This pinion turns a toy robot's wheel at twice the speed of the nylon gear that drives it: 24 teeth, module 1, 20 degrees, 25.7 mm over the tips and 3.8 wide. The shafts are 18.07 mm apart; taking the outer face of the chassis brick as zero, the gear's middle lies at 4.1 mm and the wheel's hub begins at 8.3, and the pinion also keeps its axle from sliding inward through the brick. It sits on a cross axle 4.75 mm over its 1.8 mm ribs, pushed on by a child and held by grip alone, the gear is slid into mesh sideways afterwards, the teeth see up to 2.2 N, and 60,000 are needed a year.

Twice the speed means 12 teeth, and 12 with 24 at module 1 wants 18.0 mm between centres, close enough to 18.07. I mould it in acetal, which runs well against nylon. At 2.2 N over 3.8 mm of face the tooth stress is only about 2.4 MPa.

The body is 7.7 mm wide, which fills the place between brick and wheel and steadies it on the axle. Its tips are 14 mm across and bevelled at both ends, so that the gear finds its way in from the side; 3.9 mm of full tip remains for the gear's 3.8.

A stout hub would grip too hard or not at all. The hole therefore pinches only two of the four ribs, by 0.03 mm, and a 1 mm slit, 8.2 long, parts the hub into two springy halves. The slit ends under teeth, where there is most material. Both mouths are dished to lead the axle in.

The model, in CadQuery:

```python
"""Pinion. Its axis is z, and z = 0 is the middle of its width, 4.1 mm out from the brick's outer face; either end may face the brick."""

import math
import cadquery as cq

PITCH = 8
AXLE_D = 4.75
AXLE_RIB = 1.8
TIP_PLAY = 0.1  # across the ribs that it leaves free
FLANK_PLAY = 0.04
SLIT_W = 1
LEAD_IN = 0.3
HUB_W = 7.7
PRESSURE_ANGLE = 20
MODULE = 1
BACKLASH = 0.15
PINION_TEETH = 12
PINION_D = 14
PINION_BEVEL = 1.9
PINION_SLIT = 8.2
PINION_GRIP = 0.03


def cross(d, rib, length):
    return (
        cq.Workplane()
        .rect(d + 1, rib)
        .extrude(length)
        .union(cq.Workplane().rect(rib, d + 1).extrude(length))
        .edges("|Z")
        .edges(cq.selectors.BoxSelector((-rib, -rib, 0), (rib, rib, length)))
        .fillet(0.3)
        .intersect(cq.Workplane().circle(d / 2).extrude(length))
    )


def axle_hole(z0, z1, pinch, slit):
    """Takes a standard cross axle and drives it by the flanks of its ribs. It pinches only the two ribs along y, and leaves the other
    two free, so that the hub springs; a slit along x parts a stout hub into two springy halves. An axle slides in with 4 to 19 N. The mouths are dished to lead it in."""
    length = z1 - z0
    free_ribs = (
        cq.Workplane()
        .circle((AXLE_D + TIP_PLAY) / 2)
        .extrude(length)
        .intersect(cq.Workplane().rect(PITCH, AXLE_RIB + FLANK_PLAY).extrude(length))
    )
    hole = (
        cross(AXLE_D - pinch, AXLE_RIB + FLANK_PLAY, length)
        .union(free_ribs)
        .union(cq.Workplane().slot2D(slit, SLIT_W).extrude(length))
        .translate((0, 0, z0))
    )
    for z, up in ((z1, -1), (z0, 1)):
        mouth = cq.Solid.makeCone(
            AXLE_RIB, AXLE_RIB - 2 * LEAD_IN, LEAD_IN, cq.Vector(0, 0, z), cq.Vector(0, 0, up)
        )
        hole = hole.union(cq.Workplane(obj=mouth))
    return hole


def involute_wheel(module, teeth, tip_d, root_d, backlash, width, root_fillet=0.25):
    """Involute teeth, the first one centred on +x."""
    pitch_r, angle = module * teeth / 2, math.radians(PRESSURE_ANGLE)
    base_r = pitch_r * math.cos(angle)
    half = (math.pi * module - backlash) / (4 * pitch_r) + math.tan(angle) - angle
    first, last = (math.sqrt(max((d / 2 / base_r) ** 2 - 1, 0)) for d in (root_d, tip_d))
    rolls = [first + (last - first) * k for k in (0, 0.45, 0.65, 0.85, 1)]
    flank = []
    for t in rolls:
        r, a = base_r * math.hypot(1, t), half - t + math.atan(t)
        flank.append((r * math.cos(a), r * math.sin(a)))
    other = [(x, -y) for x, y in flank]
    tooth = (
        cq.Workplane()
        .moveTo(*flank[0])
        .spline(flank[1:], includeCurrent=True)
        .threePointArc((tip_d / 2, 0), other[-1])
        .spline(other[-2::-1], includeCurrent=True)
        .lineTo(other[0][0] * 0.7, other[0][1] * 0.7)
        .lineTo(flank[0][0] * 0.7, flank[0][1] * 0.7)
        .close()
        .extrude(width)
    )
    wheel = cq.Workplane().circle(root_d / 2).extrude(width)
    for k in range(teeth):
        wheel = wheel.union(tooth.rotate((0, 0, 0), (0, 0, 1), 360 * k / teeth))
    return (
        wheel.edges("|Z")
        .filter(lambda e: abs(math.hypot(e.Center().x, e.Center().y) - root_d / 2) < 1e-4)
        .fillet(root_fillet * module)
    )


root_r, tip_r, half = MODULE * (PINION_TEETH - 2.5) / 2, PINION_D / 2, HUB_W / 2
bevel = (
    cq.Workplane("XZ")
    .polyline([
        (tip_r + 0.1, half - PINION_BEVEL - 0.1),
        (tip_r + 0.1, half),
        (tip_r - PINION_BEVEL, half),
    ])
    .close()
    .revolve(360, (0, 0), (0, 1))
)
pinion = (
    involute_wheel(MODULE, PINION_TEETH, PINION_D, 2 * root_r, BACKLASH, half)
    .cut(bevel)
    .mirror("XY", union=True)
    .cut(axle_hole(-half, half, PINION_GRIP, PINION_SLIT))
)

result = pinion
```
